Design the swinging shoe of a centrifugal clutch: three per unit, 300,000 a year. Depths count from the drive plate's underside, radii from the clutch's axis, and angles from the shoe's own pivot in the running direction.

- Pivot: 7.9 mm pin at radius 38.5 mm, between a 14 mm collar ending at depth 4 mm and a washer at 17.5 mm. The next pivot is at 120°.
- Lining: bonded on a back of radius 49 mm, from 30° to 108°, depths 1.2 to 16.2 mm.
- Rest stop: rubber sleeve, 9.5 mm across, at radius 40.5 mm and 96°, down to depth 4.8 mm. It must drag on the shoe.
- Springs: 65 N, 1.6 mm wire, 8.4 mm coils, from radius 40 mm at 50° to the next shoe's radius 37.5 mm at −18°.
- Swing outward: 3.2°, or 5.4° when worn.
- A coil spring inside reaches radius 28.5 mm.

The shoe must be heavy for its room, to bite near 1,500 rpm. Its pivot carries 1,000 N.

Weight in little room points to zinc, about 2.5 times as dense as aluminium. Die casting also forms the pockets, so only the pivot hole is reamed, to 8 mm.

The body fills radius 31.5 to 49 mm and is 16.5 mm high, which leaves 1 mm under the plate. The boss is 14 mm across, with about 3 mm of wall, and 13.1 mm high, which leaves 0.4 mm under the pin's collar. Less a 0.6 mm countersink, its bearing pressure is 1,000/(8 × 12.5) = 10 MPa.

A groove, 9 mm wide at its floor and 4.5 mm deep, squeezes the rubber so that it drags. It is open inward, so a worn shoe can still swing further.

Each spring hooks into 4 mm holes in 3 mm webs. One web is a tail that reaches back under the neighbour's tip. The tip is hollow underneath, 10.5 mm high, to clear that tail and the coils. Only 1.5 mm of metal remains between this hollow and the groove.

A pocket over the middle keeps the walls even. Draft is 1° outside and 2° in the upper pockets.

The part in OpenSCAD (millimetres):

```openscad
// Shoe. Heights (z) count from its underside, at depth 17.5 mm, up towards the drive plate.

$fn = 96;
eps = 0.01;

SHOES = 3;
SHOE_R = 49;
SHOE_H = 16.5;
PIVOT_R = 38.5;
BOSS_R = 7;
BOSS_H = 13.1;
STEP_ANGLE = 12.5;
TIP_ANGLE = 118;
PIVOT_HOLE = 8;
PIVOT_MOUTH = 9.2;
DRAFT = 1;
CORE_DRAFT = 2;
NEST_R = 8;  // the tip reaches round the next shoe's boss
CORE_R = [36, 43];  // pocket that keeps the walls even
CORE_ANGLES = [11, 67];
WEB_T = 3;  // webs for the hooks, room for the spring
BRIDGE = 3.5;
ROOM_R = 43.8;
ROOM_H = 10.5;
ROOM_ANGLE = 100;
HOOK_HOLE = 4;
TAIL_W = 10;
ANCHOR = [40, 50];  // spring holes as radius and angle
TAIL = [37.5, -18];
POST_R = 40.5;
POST_ANGLE = 96;
GROOVE_W = 9;
GROOVE_DEPTH = 4.5;
GROOVE_RUN = 12;

function polar(radius, angle) = radius * [cos(angle), sin(angle)];
function heading(v) = atan2(v.y, v.x);

PITCH = 360 / SHOES;
PIVOT = polar(PIVOT_R, 0);
POST = polar(POST_R, POST_ANGLE);
GROOVE_WAY = heading(POST - PIVOT) + 90;
PULL_WAY = heading(polar(TAIL[0], TAIL[1] + PITCH) - polar(ANCHOR[0], ANCHOR[1]));

// An outline as [point, outward normal] pairs, from a counterclockwise chain of
// arcs [centre, radius, start, end]. Hollow arcs run clockwise; lines join the arcs.
function trace(arcs) =
    let (points = [
        for (arc = arcs)
            let (
                turn = arc[3] - arc[2],
                side = turn < 0 ? -1 : 1,
                n = max(1, ceil(abs(turn) / (arc[1] > 20 ? 1.5 : 360 / $fn)))
            )
            for (i = [0:n])
                let (way = polar(1, arc[2] + turn * i / n))
                [arc[0] + arc[1] * way, side * way]
    ])
    [
        for (i = [0:len(points) - 1])
            if (norm(points[i][0] - points[(i + 1) % len(points)][0]) > eps) points[i]
    ];

// A solid with the given outline, moved out by grow at each [grow, z] of the profile.
module skin(outline, profile) {
    n = len(outline);
    rows = len(profile);
    polyhedron(
        points = [
            for (level = profile, p = outline)
                let (q = p[0] + level[0] * p[1]) [q.x, q.y, level[1]]
        ],
        faces = concat(
            [[for (i = [0:n - 1]) i]],
            [[for (i = [n - 1:-1:0]) (rows - 1) * n + i]],
            [
                for (row = [0:rows - 2], i = [0:n - 1], half = [0, 1])
                    let (a = row * n + i, b = row * n + (i + 1) % n)
                    half == 0 ? [a, a + n, b + n] : [a, b + n, b]
            ]
        ),
        convexity = 6
    );
}

// A drafted core that widens upwards from a floor with a rounded edge.
module core(outline, height, fillet, grow = 0) {
    steps = 6;
    skin(outline, concat(
        [
            for (i = [0:steps])
                let (a = -90 + (90 - CORE_DRAFT) * i / steps)
                [
                    grow + fillet * (tan(CORE_DRAFT) - 1 / cos(CORE_DRAFT) + cos(a)),
                    fillet * (1 + sin(a))
                ]
        ],
        [[grow + (height + eps) * tan(CORE_DRAFT), height + eps]]
    ));
}

// The room under a shoe's tip, for its spring and the next shoe's tail.
module shoe_room() {
    corner_r = 1;
    web_end = polar(ANCHOR[0], ANCHOR[1]) + polar(HOOK_HOLE / 2 + BRIDGE, PULL_WAY);
    along = polar(1, PULL_WAY - 90);
    web_foot = web_end - along * PIVOT_R / 2;

    // rounded corner between the web and the outer wall
    beside = web_end + polar(corner_r, PULL_WAY);
    reach = beside * along;
    corner = beside + along * (sqrt(pow(ROOM_R - corner_r, 2) - beside * beside + reach * reach) - reach);

    // the outer wall runs on in a tangent arc, out to the next shoe's boss
    lip_start = polar(ROOM_R, ROOM_ANGLE);
    lip_end = polar(PIVOT_R + NEST_R - 0.5, PITCH);
    chord = lip_end - lip_start;
    lip_r = -(chord * chord) / (2 * (chord * polar(1, ROOM_ANGLE)));
    lip = lip_start - polar(lip_r, ROOM_ANGLE);

    plan = trace([
        [web_foot, 0, PULL_WAY - 180, PULL_WAY - 180],
        [corner, corner_r, PULL_WAY - 180, heading(corner)],
        [[0, 0], ROOM_R, heading(corner), ROOM_ANGLE],
        [lip, lip_r, ROOM_ANGLE, heading(lip_end - lip)],
        [polar(PIVOT_R / 2, PITCH), 0, PITCH + 90, PITCH + 90],
    ]);
    translate([0, 0, ROOM_H])
        mirror([0, 0, 1])
            core(plan, ROOM_H, 0.5, -ROOM_H * tan(CORE_DRAFT));
}

function weight_plan() =
    let (
        r = 2.5,
        inner = CORE_R[0] + r,
        outer = CORE_R[1] - r,
        start = CORE_ANGLES[0],
        end = CORE_ANGLES[1],
        inner_turn = asin(r / inner),
        outer_turn = asin(r / outer)
    )
    trace([
        [polar(outer, start + outer_turn), r, start - 90, start + outer_turn],
        [[0, 0], CORE_R[1], start + outer_turn, end - outer_turn],
        [polar(outer, end - outer_turn), r, end - outer_turn, end + 90],
        [polar(inner, end - inner_turn), r, end + 90, end - inner_turn + 180],
        [[0, 0], CORE_R[0], end - inner_turn, start + inner_turn],
        [polar(inner, start + inner_turn), r, start + inner_turn + 180, start + 270],
    ]);

// What is cored from the plate's side: the weight pocket, the damper's groove and the step for the pivot's collar.
module shoe_pockets() {
    translate([0, 0, WEB_T])
        core(weight_plan(), SHOE_H - WEB_T, 0.8);

    // along the damper's path, and open, so that a worn shoe still reaches the bell
    groove = trace([
        [POST + polar(GROOVE_RUN, GROOVE_WAY), GROOVE_W / 2, GROOVE_WAY - 90, GROOVE_WAY + 90],
        [POST, GROOVE_W / 2, GROOVE_WAY + 90, GROOVE_WAY + 270],
    ]);
    translate([0, 0, SHOE_H - GROOVE_DEPTH])
        core(groove, GROOVE_DEPTH, 0.5);

    // step
    hull()
        for (z = [0, SHOE_H - BOSS_H])
            translate([0, 0, BOSS_H + z])
                linear_extrude(eps)
                    offset(delta = z * tan(CORE_DRAFT))
                        polygon([
                            polar(PIVOT_R / 2, -STEP_ANGLE),
                            polar(2 * PIVOT_R, -STEP_ANGLE),
                            polar(2 * PIVOT_R, STEP_ANGLE),
                            polar(PIVOT_R / 2, STEP_ANGLE),
                        ]);
}

// The shoe's outline.
function shoe_plan() =
    let (
        belly = PIVOT_R - BOSS_R,
        nest = polar(PIVOT_R, PITCH),

        // between the flat and the back
        flat_r = 25,
        flat_x = PIVOT_R + BOSS_R - flat_r,
        flat_end = [flat_x, sqrt(pow(SHOE_R - flat_r, 2) - flat_x * flat_x)],

        // both corners of the tip
        tip_r = 0.8,
        tip_back = polar(SHOE_R - tip_r, TIP_ANGLE - asin(tip_r / (SHOE_R - tip_r))),
        gap = PITCH - TIP_ANGLE,
        tip_run = PIVOT_R * cos(gap) + sqrt(pow(NEST_R + tip_r, 2) - pow(PIVOT_R * sin(gap) + tip_r, 2)),
        tip_nest = polar(tip_run, TIP_ANGLE) + polar(tip_r, TIP_ANGLE - 90),

        // between the nest and the belly
        heel_r = 2,
        heel_run = belly + heel_r,
        heel_turn = acos((PIVOT_R * PIVOT_R + heel_run * heel_run - pow(NEST_R + heel_r, 2))
            / (2 * PIVOT_R * heel_run)),
        heel = polar(heel_run, PITCH - heel_turn),

        nest_start = heading(tip_nest - nest),
        nest_end = heading(heel - nest)
    )
    trace([
        [PIVOT, BOSS_R, 180, 360],
        [flat_end, flat_r, 0, heading(flat_end)],
        [[0, 0], SHOE_R, heading(flat_end), heading(tip_back)],
        [tip_back, tip_r, heading(tip_back), TIP_ANGLE + 90],
        [tip_nest, tip_r, TIP_ANGLE + 90, nest_start + 180],
        [nest, NEST_R, nest_start, nest_end],
        [heel, heel_r, nest_end + 180, heading(heel) + 180],
        [[0, 0], belly, heading(heel), 0],
    ]);

reamed = true;

difference() {
    union() {
        skin(shoe_plan(), [[0, 0], [-SHOE_H * tan(DRAFT), SHOE_H]]);

        // tail
        hull()
            for (p = [polar(TAIL[0], TAIL[1]), PIVOT])
                translate(p)
                    cylinder(h = WEB_T, r1 = TAIL_W / 2, r2 = TAIL_W / 2 - WEB_T * tan(DRAFT));
    }

    shoe_room();
    shoe_pockets();

    for (hook = [ANCHOR, TAIL])
        translate(polar(hook[0], hook[1]))
            translate([0, 0, -eps])
                cylinder(h = WEB_T + 2 * eps, r1 = HOOK_HOLE / 2, r2 = HOOK_HOLE / 2 + 0.1);

    translate([PIVOT_R, 0, -eps])
        cylinder(h = BOSS_H + 2 * eps, r1 = PIVOT_HOLE / 2 - 0.8, r2 = PIVOT_HOLE / 2 - 0.3);
    if (reamed) {
        chamfer = (PIVOT_MOUTH - PIVOT_HOLE) / 2;
        translate([PIVOT_R, 0, -1])
            cylinder(h = BOSS_H + 2, d = PIVOT_HOLE);
        translate([PIVOT_R, 0, BOSS_H - chamfer - eps])
            cylinder(
                h = chamfer + 2 * eps,
                r1 = PIVOT_HOLE / 2 - eps,
                r2 = PIVOT_MOUTH / 2 + eps
            );
    }
}
```
